This part passes the turning output of a wrist joint's gear to the next link. 1,200 a year.

- Datum: the gear's front face, outward positive. The gear ring is 50 mm outside, free for 4 mm behind the datum, with eight holes on a 44 mm circle for M3 screws, whose threads begin 6 mm behind it.
- The next link's seam lies at 14. Its spigot, 67.94 mm across, reaches 8 mm back from there, with a 3 mm dowel at radius 31 standing 3 mm further.
- Fourteen M3 threads in the spigot lean 25° toward the seam. Their axes pass radius 37.1 at 4.2 mm behind it. The dowel stands midway between two of them.
- A silicone band, 10 mm wide, seals the screws from the seam back. It needs a seat 77 mm across.
- A cable hub of 31 mm, with a 33 mm collar 1.5 thick, is bonded in from behind.
- The fixed housing has a 70 mm bore and ends at 3.5. A PTFE sealing ring, 67 mm inside and 3.8 wide, must ride on this part within that bore.
- Emergency stops bring 70 N m, as torque or bending. Weight out here loads the whole arm.

The flange has a socket on one side and a gear face on the other, on one axis, so it is turned, then drilled and milled.

A 5.5 mm web bolts to the gear ring, and a 50.02 mm recess centres it there. The socket is 68 mm wide and 8.5 deep, so the spigot stops short of its floor and the seam takes the clamping. Fourteen M3 at 2.3 kN, leaning 25°, press it with 13.6 kN. At a friction of 0.15 and a mean radius of 36.3 mm that carries 74 N m against the 70 asked.

The rim is only 4.5 mm thick, and about 1.7 mm of straight hole is left under each countersunk head. That calls for 7075 rather than a softer aluminium; steel would weigh nearly three times as much.

Behind the rim, a groove 4 wide and 0.4 deep ends in a chamfered lip. The PTFE ring snaps over it, and the housing's bore keeps it there.

CAD program (build123d, mm):

```python
"""Small output flange. Its z points outward, and the brief's datum, the gear's front face, lies at z = 52."""

from dataclasses import dataclass
from math import cos, hypot, radians, sin
from build123d import *

RATIO, EFFICIENCY = 101, 0.7  # 200 and 202 teeth, flexspline held
DRAG = 0.05  # N m that a rotor loses in its seals and bearings
SLIP = 0.06
PILOT = 0.02
LEAD_IN, EDGE = 0.5, 0.3
PITCH = {2: 0.4, 2.5: 0.45, 3: 0.5, 4: 0.7, 5: 0.8, 6: 1, 8: 1.25}
CLEAR = {2: 2.4, 2.5: 2.9, 3: 3.4, 4: 4.5, 5: 5.5, 6: 6.6}
SUNK_HEAD = 2.24  # ISO 10642, times the thread
SCREW_LEAN = 25
BAND_RECESS = 1.5
RUNNING_GAP = 0.5
SPIGOT_WALL = 6
DOWEL = 3
DOWEL_FIT, DOWEL_HOLE_DEPTH = DOWEL + PILOT, 3.5


@dataclass(frozen=True)
class Coupling:
    """What lies under a band"""
    r: float
    band: float
    screw: int
    screw_length: int
    screws: int

    rim = property(lambda c: c.r - BAND_RECESS)
    wall = property(lambda c: 1.5 * c.screw)
    socket = property(lambda c: c.rim - c.wall)
    spigot = property(lambda c: c.socket - SLIP / 2)
    mouth = property(lambda c: c.socket - SPIGOT_WALL)
    bore = property(lambda c: c.socket - c.wall - 1.5)
    dowel_r = property(lambda c: c.socket - SPIGOT_WALL / 2)
    depth = property(lambda c: c.band - 1.5)
    length = property(lambda c: c.band - 2)
    tapped = property(lambda c: c.screw_length + 5 * PITCH[c.screw])
    well = property(lambda c: round(SUNK_HEAD * c.screw + 0.05, 1))
    head_r = property(lambda c: c.rim - c.well / 2 * sin(radians(SCREW_LEAN)))
    head_z = property(lambda c: c.band / 2 - 0.8)


CROWN_WIDTH = 9
CREST_WIDTH = 2
RECESS_SLOPE = 3
FLANGE_PLATE, PILOT_DEPTH = 5.5, 1.5
SLIDE_THICK = 1.5
SLIDE_GROOVE = 4
SLIDE_LIP = 0.4
SEAL_PLATE = 3
CAN_FLANGE = 3
CAN_WALL = 4
RETAINER_THICK = 2
RETAINER_SINK = 0.2
HUB = 31
HUB_COLLAR = 33
HUB_HEIGHT = 16
STACK = 62  # motor can to cap panel
BRIDGE_LEG = 22
BRIDGE_FLOOR = 6
ENCODER_WIDTH = 4
ENCODER_GAP = 0.5
READER_THICK = 2.5
READING = READER_THICK + ENCODER_GAP
BRIDGE_BEHIND = BRIDGE_LEG + BRIDGE_FLOOR
TUBE_BEHIND = BRIDGE_BEHIND + READING + ENCODER_WIDTH + 0.5


@dataclass(frozen=True)
class Gear:
    """Hat-type strain wave set with its crossed roller bearing"""
    size: int
    od: float
    length: float
    width: float
    ring_pcd: float
    screws: int
    ring_screws: int
    case_screw: int
    ring_screw: int
    rated: float  # at 2000 rpm
    average: float  # the most that it bears without a rest
    peak: float  # at each start and stop
    momentary: float  # in an emergency stop
    grams: tuple  # flexspline, circular spline, wave generator, outer ring, inner ring
    spline_o_ring: tuple  # bore and cord, midway between the teeth and the screw holes

    pitch_r = property(lambda g: g.size * 1.27)
    bolt_r = property(lambda g: g.od / 2 - 3)
    ring_r = property(lambda g: g.od / 2 - 10)
    race_r = property(lambda g: g.ring_r + 1)
    rim_r = property(lambda g: g.od / 2 - 7)
    case_o_ring = property(lambda g: g.od - 13)


@dataclass(frozen=True)
class Motor:
    """Frameless motor of 18 slots and 20 poles"""
    od: int
    stack: int
    overhang: float
    gap_d: float
    bore: float
    rim: float
    torque: float
    amps: float
    grams: tuple  # wound stack, end turns, magnet rotor

    room_r = property(lambda m: m.od / 2 - m.rim + 0.7)


@dataclass(frozen=True)
class Brake:
    """Spring-applied disc brake. It holds 1.5 times the joint's weight load or more, and slips under the reducer's momentary torque"""
    r: float
    torque: float
    watts: int
    grams: float

    bolt_r = property(lambda b: b.r + 4)


@dataclass(frozen=True)
class Size:
    name: str
    coupling: Coupling
    belly: float  # largest radius
    out: float  # to the output's seam
    branch: float  # to the branch's seam
    flare: tuple  # length of the branch's blend, toward the output and toward the cap
    slant_z: float  # where the cap's cut crosses the axis
    cap: float  # to the face of the cap's panel
    cap_half: float  # half the width of the cap's end
    gear: Gear
    motor: Motor
    brake: Brake

    nose_z = property(lambda j: j.out - j.coupling.band - RUNNING_GAP)
    nose_r = property(lambda j: (j.gear.od + PILOT) / 2)  # centres flexspline and output bearing, bored in line with the can's seat
    gear_z = property(lambda j: j.out - j.coupling.depth - FLANGE_PLATE)
    race_z = property(lambda j: j.gear_z - j.gear.width - 1)
    flex_z = property(lambda j: j.gear_z - j.gear.length)
    seat_z = property(lambda j: j.flex_z - SEAL_PLATE - CAN_FLANGE)
    stack_z = property(lambda j: j.seat_z - 0.5 - j.motor.overhang - j.motor.stack)
    back_z = property(lambda j: STACK - j.cap)
    bearing_z = property(lambda j: j.back_z + RETAINER_SINK + RETAINER_THICK)
    can_r = property(lambda j: j.motor.od / 2 + CAN_WALL)
    lead_r = property(lambda j: j.brake.r + 3)
    cam_z = property(lambda j: j.gear_z - j.gear.width)
    tube_length = property(lambda j: j.gear_z + HUB_HEIGHT - j.back_z + TUBE_BEHIND)
    torque = property(lambda j: int(min(j.gear.average, (j.motor.torque - DRAG) * RATIO * EFFICIENCY)))
    panel_half = property(lambda j: j.cap_half - CROWN_WIDTH - CREST_WIDTH - RECESS_SLOPE)


SMALL = Size("Small", Coupling(r=40, band=10, screw=3, screw_length=10, screws=14),
             belly=41.5, out=66, branch=50, flare=(12, 11), slant_z=-32, cap=74, cap_half=38,
             gear=Gear(14, od=70, length=23.5, width=6, ring_pcd=44, screws=8, ring_screws=8, case_screw=30, ring_screw=16,
                       rated=10, average=14, peak=36, momentary=70, grams=(43, 42, 20, 172, 116), spline_o_ring=(38, 0.6)),
             motor=Motor(50, 8, overhang=4, gap_d=35, bore=26, rim=1.6, torque=0.25, amps=3.4, grams=(55, 28, 28)), brake=Brake(21, torque=0.3, watts=5, grams=100))
UP = (Align.CENTER, Align.CENTER, Align.MIN)
FLIP = Rot(180, 0, 0)


def polar(r, angle, z=0):
    return (r * cos(radians(angle)), r * sin(radians(angle)), z)


def circle_of(r, count, z=0, start=0):
    return [Pos(polar(r, start + 360 * k / count, z)) for k in range(count)]


def radial(r, angle, z):
    """A place on a cylinder, its z pointing outward."""
    return Rot(0, 0, angle) * Pos(r, 0, z) * Rot(0, 90, 0)


def chamfered(corners):
    """The points of an outline whose corners are (r, z) or (r, z, chamfer)."""
    points = []
    for k, (r, z, *size) in enumerate(corners):
        if not size:
            points.append((r, z))
            continue
        for other in (corners[k - 1], corners[(k + 1) % len(corners)]):
            share = size[0] / hypot(other[0] - r, other[1] - z)
            points.append((r + (other[0] - r) * share, z + (other[1] - z) * share))
    return points


def section(corners, plane=Plane.XZ):
    """Half the section of a turned shape."""
    with BuildSketch(plane) as sketch:
        with BuildLine():
            Polyline(chamfered(corners), close=True)
        make_face()
    return sketch.sketch


def ring(bore_r, outer_r, z0, z1, edge=None):
    corners = [(bore_r, z0), (outer_r, z0), (outer_r, z1), (bore_r, z1)]
    return [(r, z, edge) if edge and r else (r, z) for r, z in corners]


def coupling_screws(c, sink=0):
    """The floors of the wells, where the countersinks begin."""
    return [radial(c.head_r, 360 * (k + 0.5) / c.screws, c.head_z) * Rot(0, -SCREW_LEAN, 0) * Pos(0, 0, -sink) for k in range(c.screws)]


def socket_holes(c):
    well, hole = c.well / 2, CLEAR[c.screw] / 2
    seat = turned([(0, c.well), (well, c.well), (well, 0), (hole, hole - well), (hole, -c.wall - 1), (0, -c.wall - 1)])
    with BuildPart() as holes:
        with Locations(*coupling_screws(c)):
            add(seat)
        with Locations((c.dowel_r, 0, c.depth)):
            Cylinder(DOWEL_FIT / 2, DOWEL_HOLE_DEPTH, align=UP)
    return holes.part


def output_seam(j):
    return Pos(0, 0, j.out) * FLIP


def output_flange_profile(j):
    c, seat, back = j.coupling, j.nose_r - SLIDE_THICK + SLIDE_LIP, j.gear_z - PILOT_DEPTH
    floor = j.out - c.depth
    return [(HUB / 2, j.gear_z + PILOT_DEPTH, EDGE), (HUB_COLLAR / 2 + 0.2, j.gear_z + PILOT_DEPTH), (HUB_COLLAR / 2 + 0.2, j.gear_z), (j.gear.ring_r + PILOT / 2, j.gear_z),
            (j.gear.ring_r + PILOT / 2, back, EDGE), (seat, back, LEAD_IN), (seat, j.out - c.band), (c.rim, j.out - c.band, EDGE), (c.rim, j.out, EDGE),
            (c.socket, j.out, LEAD_IN), (c.socket, floor), (HUB / 2, floor)]


def slide_groove(j):
    floor, top = j.nose_r - SLIDE_THICK, j.out - j.coupling.band
    return ring(floor, floor + SLIDE_LIP, top - SLIDE_GROOVE, top)


def output_screws(j, z):
    return circle_of(j.gear.ring_pcd / 2, j.gear.ring_screws, z)


def turned(profile):
    with BuildPart() as part:
        revolve(section(profile), Axis.Z)
    return part.part


j = SMALL

holes = socket_holes(j.coupling)
with BuildPart() as part:
    revolve(section(output_flange_profile(j)), Axis.Z)
    revolve(section(slide_groove(j)), Axis.Z, mode=Mode.SUBTRACT)
    with Locations(*output_screws(j, j.gear_z)):
        Hole(CLEAR[3] / 2)
    add(output_seam(j) * holes, mode=Mode.SUBTRACT)

result = part.part
```
